- Lining between a child's palm and the hard shell of her prosthetic hand.
- Datum: y ahead of the wrist axis, height above the shell's rim.
- Shell: a smooth arch, 52 to 55 wide and about 26 high inside, from y 17 to 43.
- Low on each side wall lies a strap's tab, 42 long and centred at y 30.5. It reaches to height 11, and its face is 24.2 from the middle at height 6.
- Two steel screw heads sit in each tab, 5 across, at y 14.5 and 46.5, height 6. They must not touch the skin.
- Her palm is 42 wide and 20 thick.
- It gets sweaty and will be replaced. 20 a year.

One piece can both soften the arch and hide the four screws. It is a strip of self-adhesive foam, 24 mm long in the hand's direction, that runs over the crown and down both sides. At each end it widens into a wing 42 mm by 8.8 mm, which covers the tab and both its screw heads.

The tabs decide the thickness. Their faces are 48.4 mm apart at the screws, so 2 mm of foam on each leaves about 44 mm for a 42 mm palm. With 4 mm foam only 40 mm would be left.

It is cut flat from sheet and pressed into the arch, so it needs no mould. When it is worn or dirty it peels off, which also uncovers the strap's screws.

The model, in CadQuery:

```python
"""Palm pad."""

import math

import cadquery as cq

STRAP_SCREW_Y = (14.5, 46.5)
STRAP_SCREW_D = 2.5
STRAP_EDGE = 2 * STRAP_SCREW_D
STRAP_TAB_W = STRAP_SCREW_Y[1] - STRAP_SCREW_Y[0] + 2 * STRAP_EDGE
STRAP_CORNER = 3
PALM_PAD = dict(thickness=2, length=24, arcs=[(2, 40, 12), (2.1, 16, 40), (2, 6, 38)], wing=(2.9, 8.8, STRAP_TAB_W))  # wing: flat before it, height, length


def crown(arcs, depth):
    """The start, middle and end of each arc, at a depth below the glued face."""
    x, z, turn = 0, -depth, 0
    points = []
    for flat, radius, angle in arcs:
        x += flat * math.cos(turn)
        z -= flat * math.sin(turn)
        start = (x, z)
        r = radius - depth
        cx, cz = x - r * math.sin(turn), z - r * math.cos(turn)
        half = turn + math.radians(angle) / 2
        turn += math.radians(angle)
        middle = (cx + r * math.sin(half), cz + r * math.cos(half))
        x, z = cx + r * math.sin(turn), cz + r * math.cos(turn)
        points.append((start, middle, (x, z)))
    return points


def pad(thickness, length, arcs, wing=None):
    """A foam sheet curved to a shell's crown; the origin is the middle of its glued face."""
    inner = crown(arcs, thickness)
    profile = cq.Workplane("XZ").moveTo(0, 0)
    for start, middle, end in crown(arcs, 0):
        profile = profile.lineTo(*start).threePointArc(middle, end)
    for start, middle, end in reversed(inner):
        profile = profile.lineTo(*end).threePointArc(middle, start)
    foam = profile.lineTo(0, -thickness).close().extrude(length / 2, both=True)

    if wing:
        flat, high, long = wing
        x, z = inner[-1][2]
        turn = math.radians(sum(angle for _, _, angle in arcs))
        plane = cq.Plane(
            origin=(x, 0, z),
            xDir=(math.cos(turn), 0, -math.sin(turn)),
            normal=(math.sin(turn), 0, math.cos(turn)),
        )
        neck = cq.Workplane(plane).center(flat / 2, 0).rect(flat, length).extrude(thickness)
        outline = cq.Sketch().rect(high, long).vertices().fillet(STRAP_CORNER)
        tab = cq.Workplane(plane).center(flat + high / 2, 0).placeSketch(outline).extrude(thickness)
        foam = foam.union(neck).union(tab)

    return foam.union(foam.mirror("YZ"))


result = pad(**PALM_PAD)
```
